This beam bridges two uprights, whose inner faces are 150 mm apart, and carries the pressing cylinder of a small press. The cylinder's body, 50 mm wide and 60 mm high, lies against the middle of the beam's front face with its underside level with the beam's. Its two M5 screws are 20 mm apart and 10 mm above that underside. It pushes up with 295 N on an axis 16 mm in front of the face. At each end, one corner bracket bears on the underside and another on the front face 50 mm above the underside, each with an M5 screw 10 mm from the upright. Behind the front face there is 20 mm to the uprights' rear. The yearly need is 100.

A 20 × 60 mm V-slot extrusion in 6063, cut to 150 mm, fits between the uprights and backs the cylinder's body over its full height. Its front slots lie 10, 30 and 50 mm above the underside. The lowest takes the cylinder's screws and the highest the end brackets, so the beam needs no holes, and the cylinder can be slid sideways to centre it.

The lifting force acts across the slots, where the nuts bear on the slot's sides and don't rely on friction alone. Its 16 mm offset presses the top of the body against the beam and pulls on the screws below: 295 × 16 / 50 = 94 N for the two.

Bending at mid-span is 295 × 150 / 4 = 11,060 N·mm. With only 100 mm² counted in each outer cell, 40 mm apart, that is 2.8 MPa.

CAD program (FreeCAD, mm):

```python
"""Crossbeam."""

import FreeCAD as App
import Part
from FreeCAD import Vector

X = Vector(1, 0, 0)
Z = Vector(0, 0, 1)
CELL, CORE_HOLE, PROFILE_R = 20, 4.2, 0.5
SLOT_MOUTH, SLOT_NECK, SLOT_WIDE, SLOT_FLOOR = 9.2, 6.2, 11, 5.6
LIP, SLOT_DEPTH, SLOT_LINE = 1.8, 6.1, 0.3
VOID = [(6.1, 2.8), (2.7, 6.2), (2.7, 8.2)]  # a quarter of the hollow between two cells
POST_X = 85
BEAM_L, BEAM_H = 2 * POST_X - CELL, 60


def prism(points, length):
    """Closed outline in XY, extruded along z."""
    corners = [Vector(x, y, 0) for x, y in points]
    return Part.Face(Part.makePolygon(corners + corners[:1])).extrude(Z * length)


def v_slot(cells, length):
    """V-slot extrusion along z, its cells in a row along x."""
    top = CELL / 2
    floor = top - SLOT_DEPTH
    flank = [(SLOT_LINE, floor), (SLOT_FLOOR / 2, floor), (SLOT_WIDE / 2, floor + (SLOT_WIDE - SLOT_FLOOR) / 2), (SLOT_WIDE / 2, top - LIP),
             (SLOT_NECK / 2, top - LIP), (SLOT_NECK / 2, top - (SLOT_MOUTH - SLOT_NECK) / 2), (SLOT_MOUTH / 2, top)]
    slot = prism([(0, floor - SLOT_LINE), *flank, *[(-x, y) for x, y in reversed(flank)]], length)
    upper = VOID + [(-x, y) for x, y in reversed(VOID)]
    void = prism(upper + [(-x, -y) for x, y in upper], length)
    middles = [(k - (cells - 1) / 2) * CELL for k in range(cells)]

    bar = Part.makeBox(cells * CELL, CELL, length, Vector(-cells * CELL / 2, -CELL / 2, 0))
    bar = bar.makeFillet(PROFILE_R, [e for e in bar.Edges if abs(e.CenterOfMass.z - length / 2) < 0.01])

    turns = [(x, turn) for x in middles for turn in (0, 180)] + [(middles[0], 90), (middles[-1], -90)]
    cuts = [slot.rotated(Vector(0, 0, 0), Z, turn).translated(X * x) for x, turn in turns]
    cuts += [Part.makeCylinder(CORE_HOLE / 2, length, X * x) for x in middles]
    cuts += [void.translated(X * (x + CELL / 2)) for x in middles[:-1]]
    return bar.cut(cuts).Solids[0]


# Lay the extrusion along x, with its row of cells upright
placement = App.Placement(Vector(-BEAM_L / 2, 0, BEAM_H / 2), App.Rotation(X + Z, 180))
beam = v_slot(3, BEAM_L).transformed(placement.toMatrix())

result = beam
Part.show(result)
```
